- Carries the force of a knee damper from its piston to a rod eye in a worn leg brace.
- Datum: the eye's end face, z = 0. The piston's face is at z = 65, and the eye's pin lies at z = -19.
- The eye is of 42CrMo4 steel, the piston of 7075-T6 aluminium. Both have blind holes with M8×1 threads and a plain mouth 8.1×1.5. The eye's hole is 10.5 deep, the piston's 13.5. The last 2 mm of each is unthreaded, 7.0 across.
- Between them it slides through a gland of 8.03 bore with a polyurethane seal and a wiper, both for an 8 mm rod.
- Moves at every step, by up to 32 mm and at up to 140 mm/s, in oil at up to 260 bar.
- 9.9 kN push, 8.6 kN pull.
- Make 400 a year.

The seal sets the diameter, so strength has to be checked. Over the 84 mm from pin to piston, an 8 mm rod has a slenderness of 84 / 2 = 42. That is too stocky for Euler, whose 59 kN would mean 1170 MPa: quenched and tempered 42CrMo4 yields at about 900. Johnson's formula gives 900 × (1 − 900 × 42² / (4π² × 210,000)) = 730 MPa, which on 50 mm² is 37 kN, 3.7 times the push.

I turn it from 42CrMo4, quenched and tempered, 89 mm long overall. Each end has a 6.5 mm point that lands on the floor of its hole, so the push bypasses the threads. On the point's chamfered face, 6.1 mm across, that is 9.9 kN / 29 mm² = 340 MPa. The piston's floor is the softer one, and its aluminium yields at about 500 MPa, 1.5 times that. The threads carry the pull and the tightening.

The shank is ground to 7.95 mm, which gives 0.08 mm in the gland. It is induction-hardened to 54 HRC between the threads and chromed, because a scratch there would cut the seal. There are no undercuts behind the threads to weaken them.

The part in build123d (millimetres):

```python
"""Piston rod."""

from build123d import *

ROD_D = 8
ROD_FROM = 19
ROD_TO = 84
ROD_STUDS, ROD_PILOT, ROD_POINT = (10.5, 13.5), 1.5, (6.5, 2)  # the rod's threads have no undercut, and its points bear on the floors of their holes


def spun(profile):
    revolve(Face(Wire.make_polygon([(d / 2, 0, z) for d, z in profile])), Axis.Z)


def rod_end(z, way, stud):
    """From the tip inward: point, thread, and the ground shank."""
    (point, long), tip, run_out = ROD_POINT, z + way * stud, z + way * ROD_PILOT / 2
    return [(point - 0.4, tip), (point, tip - way * 0.2), (point, tip - way * long), (ROD_D, tip - way * (long + 0.75)), (ROD_D, run_out), (ROD_D - 0.05, run_out)]


eye, piston = rod_end(0, -1, ROD_STUDS[0]), rod_end(ROD_TO - ROD_FROM, 1, ROD_STUDS[1])
with BuildPart() as piston_rod:
    spun([(0, eye[0][1]), *eye, *piston[::-1], (0, piston[0][1])])

result = piston_rod.part
```
